- Rear face of a two-column sensor mast, 1.6 m tall, on a driverless vehicle. It closes both columns at the back and ties them together, so that the navigation scanner on top doesn't sway.
- Datum: centreline, at the top of the mast's feet; heights run along the columns.
- Column outsides: y = ±223 at the foot, tapering straight to ±151 at 1625. Each column has a 36 mm flange to lie against.
- Column inner walls: ±137 at the foot, ±113 at 1350.
- A level shelf joins the columns, top at 1410, 8 mm thick. The scanner's base above it needs ±88.
- Two warning lamps of 0.5 kg, each with a 22 mm threaded barrel and a 27 mm nut, look backward from just below the shelf, between the columns.
- Total mast mass about 50 kg, so keep it light.
- 40 a year.

Two separate strips would close the columns but leave them free to move against each other. I cut the whole face as one portal from 3 mm S235 sheet, so the legs and the bridge between them have no joint.

The outer edges follow the columns' taper, and the legs narrow from 86 mm at the foot to 50 mm under the bridge. There the inner edges meet the columns' inner walls, so the face covers each column and leaves the middle open, which saves weight. The bridge is 65 mm high and lies at the shelf's level; shelf and face are both welded to the columns. Above it two ears run up to the columns' tops and stay outside ±112, clear of the scanner's base.

The lamps sit in 22.3 mm holes in the bridge at ±92, where their nuts still clear the inner walls. The inner corners have 4 mm radii. It is a flat laser-cut part with no bends.

The part in CadQuery (millimetres):

```python
"""Tower back, drawn flat: x runs across the mast, y up along it and z backward.

The mast leans 2 degrees forward and its heights start where its front face meets the feet, so at this face y = 0 lies 5.5 above their top.
"""

import math
import cadquery as cq

SIDES = (-1, 1)
PANEL_HOLE = 22.3  # IEC 60947-5-1, 22 mm devices
TOWER_LEAN = 2
TOWER_H = 1620
TOWER_D = 160
TOWER_T = 3
TOWER_FOOT_Y, TOWER_TOP_Y = 223, 151
TOWER_TAPER = math.degrees(math.atan((TOWER_FOOT_Y - TOWER_TOP_Y) / TOWER_H))
WINDOW_FOOT_Y, WINDOW_TOP_Y, WINDOW_H = 137, 113, 1345
SHELF_TOP = 1410
EAR_Y = 112
SPOT_Y = 92
SPOT_Z = 1376


def both_halves(half):
    """An outline that is symmetric in its first coordinate, from its positive half."""
    return list(half) + [(-a, b) for a, b in reversed(half)]


FOOT_DROP = math.tan(math.radians(TOWER_LEAN))  # feet and shelf are level, so they fall away in the tower's frame


def tower_y(z):
    return TOWER_FOOT_Y - z * math.tan(math.radians(TOWER_TAPER))


def tower_face(bottom):
    half = [(WINDOW_TOP_Y, WINDOW_H), (WINDOW_FOOT_Y, bottom), (tower_y(bottom), bottom), (TOWER_TOP_Y, TOWER_H), (TOWER_TOP_Y - 24, TOWER_H), (EAR_Y, SHELF_TOP)]
    return (
        cq.Workplane("XY")
        .polyline(both_halves(half))
        .close()
        .extrude(TOWER_T)
        .edges("|Z")
        .filter(lambda e: WINDOW_H - 1 < e.Center().y < SHELF_TOP + 1)
        .fillet(4)
    )


result = (
    tower_face(-(TOWER_D - TOWER_T) * FOOT_DROP)
    .faces(">Z")
    .workplane(origin=(0, 0, 0))
    .pushPoints([(s * SPOT_Y, SPOT_Z) for s in SIDES])
    .hole(PANEL_HOLE)
)
```
